A filter disc of 7.02 × 0.15 mm in a centrifuge insert needs a floor that carries it, lets the filtrate through and holds back almost none. Heights count from the disc's underside: the insert's polypropylene spigot has a 6.0 mm bore and presses the disc along a ring 6.5 mm across; its outside is 6.9 mm at the disc, 7.2 at 0.6 mm up and 7.7 from 0.85 mm up to a shoulder at 1.75 mm, and the floor piece must join it permanently and tightly. A blocked disc loads the floor with 1.8 MPa, 78 N at most, in water or acetonitrile at up to 40 °C; the piece may reach 2 mm below the disc, inside a tube of 9.0 mm bore, and 2 million are made a year.

The floor has to be stiff, yet thin enough to mould flat. A plain deck 0.8 mm thick, with 0.15 mm grooves, would see up to 1.27 × 1.8 × 3.3² / 0.65² = 59 MPa at its middle if its edge can turn; polypropylene yields at 35. So the deck rests on eight spokes 0.6 mm wide, 1.5 mm high with the deck.

Polypropylene matches the spigot, so the two can be welded by ultrasound. The seat is 7.3 mm across: the disc drops in with 0.14 mm all round, and the 7.7 mm spigot has 0.2 mm a side to melt. The wall round it is 0.65 mm.

Round grooves 0.4 mm wide, with 0.3 mm lands between them, drain the disc and hold only 3 µL. They stop at 6.0 mm across, which leaves an unbroken land under the pressing ring.

The piece is injection moulded with a straight pull, gated under the hub. Pins form the eight drains 0.6 mm inside the land, so that the melt has closed again before it gets there.

The model, in FreeCAD:

```python
"""Base. The insert's foot and floor. Origin: the middle of its sole."""

import math
import FreeCAD as App
import Part
from FreeCAD import Vector

EDGE_R = 0.25
DRAFT = 0.5  # degrees; the pockets and drains taper by twice this a side
BASE_D, BASE_H = 8.6, 3.1
FOOT_D, FOOT_H = 8.3, 1.1
SEAT_D, SEAT_R, SEAT_LEAD = 7.3, 0.15, 0.25
FLOOR_Z, DECK_T = 1.5, 0.8
SPOKES, SPOKE_W, SOLE_D, POCKET_R = 8, 0.6, 6.6, 0.25  # the sole's relief
GROOVE_RADII, GROOVE_W, GROOVE_DEPTH = (0.7, 1.4, 2.1, 2.8), 0.4, 0.15
DRAIN_D, DRAIN_AT = 0.6, GROOVE_RADII[2]  # well inside the land, so that the melt has closed again there


def corners(shape, point):
    """The shape's round edges through this point (radius, z) of its profile."""
    return [e for e in shape.Edges if isinstance(e.Curve, Part.Circle)
            and math.dist((e.Curve.Radius, e.Curve.Center.z), point) < 1e-6]


def around(shape):
    """Copies of the shape round the Z axis, one per spoke."""
    return [shape.rotated(Vector(0, 0, 0), Vector(0, 0, 1), 360 * i / SPOKES) for i in range(SPOKES)]


def pocket_outline(r, z):
    """The outline of the pocket on +x at height z, with corners of radius r round fixed centres."""
    half = math.pi / SPOKES
    inset = SPOKE_W / 2 + POCKET_R
    rim = SOLE_D / 2 - POCKET_R
    side = math.pi / 2 + half  # the direction square to the spoke
    end = half - math.asin(inset / rim)
    tip = Vector(inset / math.sin(half), 0, z)
    left = Vector(rim * math.cos(end), rim * math.sin(end), z)
    right = Vector(left.x, -left.y, z)

    def at(centre, angle):
        return centre + Vector(r * math.cos(angle), r * math.sin(angle), 0)

    middle = (side + end) / 2
    return Part.Wire([c.toShape() for c in (
        Part.LineSegment(at(tip, side), at(left, side)),
        Part.Arc(at(left, side), at(left, middle), at(left, end)),
        Part.Arc(at(left, end), Vector(rim + r, 0, z), at(right, -end)),
        Part.Arc(at(right, -end), at(right, -middle), at(right, -side)),
        Part.LineSegment(at(right, -side), at(tip, -side)),
        Part.Arc(at(tip, -side), at(tip, math.pi), at(tip, side)),
    )])


foot_edge, seat_root, ceiling_z = (FOOT_D / 2, 0), (SEAT_D / 2, FLOOR_Z), FLOOR_Z - DECK_T
slope = math.tan(math.radians(2 * DRAFT))

# Cup
points = [(0, 0), foot_edge, (FOOT_D / 2, FOOT_H - EDGE_R), (BASE_D / 2, FOOT_H), (BASE_D / 2, BASE_H),
          (SEAT_D / 2 + SEAT_LEAD, BASE_H), (SEAT_D / 2, BASE_H - SEAT_LEAD), seat_root, (0, FLOOR_Z), (0, 0)]
wall = Part.Face(Part.makePolygon([Vector(x, 0, z) for x, z in points]))
part = wall.revolve(Vector(0, 0, 0), Vector(0, 0, 1), 360)
part = part.makeFillet(EDGE_R, corners(part, foot_edge))
part = part.makeFillet(SEAT_R, corners(part, seat_root))

# Pockets in the sole leave a thin deck on spokes, round the hub that takes the gate
pocket = Part.makeLoft([pocket_outline(POCKET_R + ceiling_z * slope, 0), pocket_outline(POCKET_R, ceiling_z)],
                       True, True)
pocket = pocket.makeFillet(SEAT_R, [e for e in pocket.Edges if e.CenterOfMass.z > ceiling_z - 1e-3])
part = part.cut(around(pocket))

# Round grooves under the membrane, inside an unbroken land; cross grooves lead them to the drains
groove_z = FLOOR_Z - GROOVE_DEPTH
rings = []
for radius in GROOVE_RADII:
    outer = Part.makeCylinder(radius + GROOVE_W / 2, GROOVE_DEPTH, Vector(0, 0, groove_z))
    inner = Part.makeCylinder(radius - GROOVE_W / 2, GROOVE_DEPTH, Vector(0, 0, groove_z))
    rings.append(outer.cut(inner))
cross = Part.makeBox(GROOVE_RADII[-1] - GROOVE_RADII[0], GROOVE_W, GROOVE_DEPTH,
                     Vector(GROOVE_RADII[0], -GROOVE_W / 2, groove_z))
grooves = rings[0].multiFuse(rings[1:] + around(cross)).removeSplitter()
part = part.cut(grooves)
drain = Part.makeCone(DRAIN_D / 2 - DECK_T * slope, DRAIN_D / 2, DECK_T, Vector(DRAIN_AT, 0, ceiling_z))
part = part.cut(around(drain))

result = part
Part.show(result)
```
